- Sits in each end of a pool robot's brush roller, turns it from the track, and carries it in a bearing.
- Axial positions in mm outward from the robot's centreline.
- Track: 172 to 192, 4 mm thick, inner teeth at 10.625 mm pitch, 3 mm high, 5 mm wide at the root; 18 to a turn.
- Roller tube: ends at 168; bore 44 mm, with two opposite keys 6 mm wide that reach in to 19.5 mm radius.
- Soft brush strips slide lengthwise in the tube's grooves, 56.6 mm across, ending at 167.7; the fins on them stand higher and end at 157. They must not creep out.
- Bearing: flanged bush for a 12 mm journal, 191.8 to 199.8.
- Radial load 120 N; stalled 420 N and 6.4 N m.
- 74 rpm under water; the tube must flood and drain.
- 80,000 a year.

Everything here shares one axis, so it becomes one acetal moulding: spigot, flange, toothed rim and journal.

Eighteen teeth give a pitch diameter of 60.9 mm. The spigot reaches 24 mm into the tube. Six small crush ribs stand 0.3 mm over the bore, at 44.3 mm across. An extruded tube can come out 0.2 mm over size, and they still have 0.1 mm of grip in it. Ribs only 0.1 mm over the bore would grip nothing from 44.1 mm on: the wheel would sit loose in such a tube, though the keys would still turn it and the bearings keep it from sliding out. Two slots take the keys: 6.4 N m is 156 N on each, about 3 MPa on average, and more near the flange, where the drafted slots are tightest.

The flange, 68 mm across, guides the track. Its skirt reaches back over the tube's end, and its inner face shuts the brush strips in.

The 12 mm journal is cored out to about 7 mm, which keeps its wall even. At 420 N it bends with 420 x 4.3 / 150 = 12 MPa at its shoulder, which acetal carries easily. The shoulder leaves 0.3 mm of end play.

Five ribs tie the journal to the rim, and five 7 mm holes between them let water in and out of the tube.

The model, in CadQuery:

```python
"""Track wheel."""

from math import pi, radians, tan
import cadquery as cq

WALL = 3.0
RIB_DRAFT = 0.6
ROLLER_X = 170
TOOTH = 2 * ROLLER_X / 32  # pitch of the track's inner teeth; a lug stands on every second one
WHEEL_TEETH = 18
WHEEL_R = WHEEL_TEETH * TOOTH / (2 * pi)
TRACK_Y, TRACK_W, TRACK_T = 172, 20, 4  # polyurethane of 55 Shore D: 100 N stretch it by 1 %
TOOTH_GAP = (6.0, 4.0, 3.4)  # mouth, floor, depth
WHEEL_IN, WHEEL_OUT = TRACK_Y - 1, TRACK_Y + TRACK_W + 0.3  # the faces of all wheels
FLANGE_R, FLANGE_W = 34, 11
WHEEL_SPOKES, FLOOD_R, FLOOD_D = 5, 14, 7  # holes that flood and drain the tube
STUB_D = 12
PLAY = 0.3
TUBE_BORE = 44
KEY_W = 6
SPIGOT_L, SPIGOT_RIBS, SPIGOT_TIGHT = 24, 6, 0.3  # the wheel is pressed into the tube on crush ribs, which still grip in a bore 0.2 over size
PLATE_Y = WHEEL_OUT + 0.5


def lean(height, angle=RIB_DRAFT):
    """How far a drafted wall leans over that height."""
    return abs(height) * tan(radians(angle))


def level(z, down=False):
    """A workplane at height z that faces up or down."""
    return cq.Workplane(cq.Plane((0, 0, z), (1, 0, 0), (0, 0, -1 if down else 1)))


def slabs(spots, length, width, height):
    """A slab on every spot: length x width at the tip, wider toward the root."""
    grow = 2 * lean(height)
    return spots.rect(length + grow, width + grow).extrude(height, taper=RIB_DRAFT)


def peg(d, root, tip):
    """A round boss, or the core pin of a hole: d across at the tip, wider toward the root."""
    up = cq.Vector(0, 0, 1 if tip > root else -1)
    cone = cq.Solid.makeCone(d / 2 + lean(tip - root), d / 2, abs(tip - root), cq.Vector(0, 0, root), up)
    return cq.Workplane(obj=cone)


def turned(corners):
    """A solid of revolution from corners (radius, height), anticlockwise."""
    return cq.Workplane("XZ").polyline(corners).close().revolve(360, (0, 0, 0), (0, 1, 0))


def toothed_rim(teeth, pitch_radius):
    """The rim that the track's teeth run in; a gap lies at the top and at the bottom."""
    mouth, floor, depth = TOOTH_GAP
    radius = pitch_radius - TRACK_T / 2
    height = WHEEL_OUT - WHEEL_IN
    gap = (
        level(WHEEL_OUT, down=True)
        .polyline([(radius - depth, -floor / 2), (radius + 2, -mouth / 2 - 0.8), (radius + 2, mouth / 2 + 0.8), (radius - depth, floor / 2)])
        .close()
        .offset2D(lean(height), "intersection")
        .extrude(height, taper=RIB_DRAFT)
    )
    rim = peg(2 * (radius - lean(TRACK_W + 0.3)), WHEEL_IN, WHEEL_OUT).faces(">Z").edges().chamfer(1)
    for k in range(teeth):
        rim = rim.cut(gap.rotate((0, 0, 0), (0, 0, 1), 90 + 360 * k / teeth))
    return rim.cut(peg(2 * (radius - depth - 2), WHEEL_OUT, WHEEL_IN))


def spokes(count, inner, outer, root, tip):
    spots = level(root).polarArray((inner + outer) / 2, 0, 360, count)
    return slabs(spots, outer - inner, 1.4, tip - root)


def make_track_wheel():
    shoulder, web = PLATE_Y - 1 - PLAY, WHEEL_IN - WALL
    largest = cq.selectors.RadiusNthSelector(-1)

    flange = (
        turned([(0, web), (FLANGE_R - 4.2, web), (FLANGE_R - 4, WHEEL_IN - FLANGE_W), (FLANGE_R - 0.2, WHEEL_IN - FLANGE_W), (FLANGE_R, WHEEL_IN), (0, WHEEL_IN)])
        .faces("<Z")
        .edges(largest)
        .fillet(3)
    )
    stub = level(shoulder).circle(STUB_D / 2).extrude(PLATE_Y + 7 - shoulder)
    spigot = (
        peg(TUBE_BORE - 0.7, web, web - SPIGOT_L)
        .cut(peg(TUBE_BORE - 6.3, web - SPIGOT_L, web))
        .faces("<Z")
        .edges(largest)
        .chamfer(0.8)
    )

    inner, crest = TUBE_BORE / 2 - 1, (TUBE_BORE + SPIGOT_TIGHT) / 2
    crush = turned([(inner, web), (inner, web - SPIGOT_L + 1), (crest, web - SPIGOT_L + 5), (crest, web)]).intersect(
        slabs(level(web, down=True).polarArray(inner, 0, 360, SPIGOT_RIBS), 2 * WALL, 1, SPIGOT_L)
    )

    keys = slabs(level(web - SPIGOT_L - 1).pushPoints([(0, 21.5), (0, -21.5)]), KEY_W + 0.1, 9, SPIGOT_L + 1)
    floods = level(web).polarArray(FLOOD_R, 180 / WHEEL_SPOKES, 360, WHEEL_SPOKES).circle(FLOOD_D / 2).extrude(WALL)

    return (
        flange
        .union(toothed_rim(WHEEL_TEETH, WHEEL_R))
        .union(peg(STUB_D + 3, WHEEL_IN, shoulder))
        .union(stub)
        .union(spokes(WHEEL_SPOKES, STUB_D / 2, WHEEL_R - 6.2, WHEEL_IN, shoulder - 3))
        .union(spigot)
        .union(crush)
        .cut(keys)
        .cut(peg(STUB_D - 5, web, PLATE_Y + 4.5))
        .cut(floods)
        .faces(">Z")
        .edges()
        .chamfer(0.8)
    )


result = make_track_wheel()
```
